- Yearly number: 200.
- Holds the outer ring of a wrist's side bearing in the fork's aluminium cheek.
- Datum: the seat in the cheek, outward positive.
- Cheek: 13 thick inward from the seat, bore 86; a 111 mm recess outside the seat, 19 deep; eight M5 threads on a 99 circle.
- Bearing: 50 × 72 × 12, from −12 to 0. It must not move outward.
- A 50 mm journal passes through and ends at 16, with a belt pulley beyond it.
- The journal's 84 mm flange goes in through the cheek's bore first, so the bearing can't sit in the cheek itself.
- Load: about 1.3 kN radial.
- Warm running, oil mist.

The cheek's bore must let an 84 mm flange through, yet the bearing is only 72 mm across. The cap fills that difference: an 86 mm spigot with a 7 mm wall round the bearing.

I turn it from C45 bar. Steel grows with heat like the bearing does, so the ring keeps its fit, which it would lose in an aluminium seat as the wrist warms up. Spigot and bearing seat are cut in one chucking, which keeps them concentric.

The spigot is 12 mm long, as wide as the bearing, and stays 1 mm inside the cheek. At the seat the bore steps from 71.99 to 66 mm, and this lip stops the outer ring. The 66 mm opening clears the journal by 8 mm all round.

The flange, 110 mm across and 12 mm thick, lies within the recess and takes eight M5 screws.

When the bearing is due, the cap must come off again, but the outer ring grips it, and the 0.5 mm gap round the flange gives no hold. So the flange has two M5 threads right through, opposite each other on the 99 mm circle and midway between screw holes, where jacking screws press on the cheek's seat. After 12 mm the spigot is free of the cheek, but the bearing may come along, and its inner ring leaves the journal only after 12 + 16 = 28 mm. M5 × 25 screws would stop at 13 mm. It takes two M5 × 45 hexagon screws, threaded up to the head: less the 12 mm flange and up to 2.4 mm without thread under the head, they push 30 mm.

CAD program (build123d, mm):

```python
"""Bearing cap."""

import math
from functools import cache
from typing import NamedTuple
from build123d import *

CLEAR = {3: 3.4, 4: 4.5, 5: 5.5, 6: 6.6, 8: 9, 10: 11, 12: 13.5, 16: 17.5, 20: 22}
PLAY = 0.04  # off a pilot's diameter
GRIP = 0.01  # interference on each ring of a ball bearing; their inner play is C3
LEAD_IN = 0.8


class Reducer(NamedTuple):
    """A sealed cycloidal reducer with its own main bearings; heights are from the flange's back."""

    flange_d: int
    body_d: int
    pcd: int
    n: int
    m: int
    spigot: int
    flange: int
    front: int
    out_z: int
    out_d: int
    out_pcd: int
    out_n: int
    out_m: int
    in_d: int
    ratio: int
    kg: float


SMALL = Reducer(110, 86, 99, 8, 5, 12, 12, 32, 40, 76, 60, 8, 6, 14, 80, 2.6)  # a reducer used elsewhere in the wrist; the cap shares its flange, spigot and screw sizes
B6910 = (50, 72, 12)
CUT = Mode.SUBTRACT
ORIGIN = [(0, 0)]


def polar(r, angle):
    return r * math.cos(math.radians(angle)), r * math.sin(math.radians(angle))


def bolt_circle(pcd, n):
    return [polar(pcd / 2, (k + 0.5) * 360 / n) for k in range(n)]


def rod(d, z0, z1, points=ORIGIN, mode=Mode.ADD):
    with Locations([(u, v, (z0 + z1) / 2) for u, v in points]):
        Cylinder(d / 2, abs(z1 - z0), mode=mode)


def bore(d, z0, z1, points=ORIGIN):
    rod(d, z0, z1, points, CUT)


def chamfered(profile):
    """Points (diameter, z) of a turned outline; a third number breaks that corner."""
    out = []
    for before, (d, z, *edge), after in zip(profile[-1:] + profile[:-1], profile, profile[1:] + profile[:1]):
        for other in (before, after) if edge else ():
            run = math.hypot((other[0] - d) / 2, other[1] - z)
            out.append((d + (other[0] - d) * edge[0] / run, z + (other[1] - z) * edge[0] / run))
        out += [] if edge else [(d, z)]
    return out


@cache
def turned(profile, blends=()):
    """The solid of revolution about z of points (diameter, z); blends are (index of a corner, radius)."""
    corners = [Vector(d / 2, z) for d, z in chamfered(profile)]
    with BuildPart() as solid:
        with BuildSketch(Plane.XZ) as half:
            with BuildLine():
                Polyline(corners, close=True)
            make_face()
            for k, radius in blends:
                fillet(half.vertices().sort_by_distance(corners[k])[0], radius)
        revolve(axis=Axis.Z)
    return solid.part


CHEEK_BEARING_SEAT = B6910[1] - GRIP
BEARING_CAP = ((CHEEK_BEARING_SEAT, -B6910[2], LEAD_IN), (SMALL.body_d - PLAY, -B6910[2], LEAD_IN), (SMALL.body_d - PLAY, 0), (SMALL.flange_d, 0, 0.5), (SMALL.flange_d, SMALL.flange, 0.5), (B6910[1] - 6, SMALL.flange, 0.5), (B6910[1] - 6, 0), (CHEEK_BEARING_SEAT, 0))

with BuildPart() as cap:
    add(turned(BEARING_CAP))
    bore(CLEAR[SMALL.m], 0, SMALL.flange, bolt_circle(SMALL.pcd, SMALL.n))
    bore(SMALL.m, 0, SMALL.flange, [(0, side * SMALL.pcd / 2) for side in (-1, 1)])  # M5, to jack the cap off

result = cap.part
```
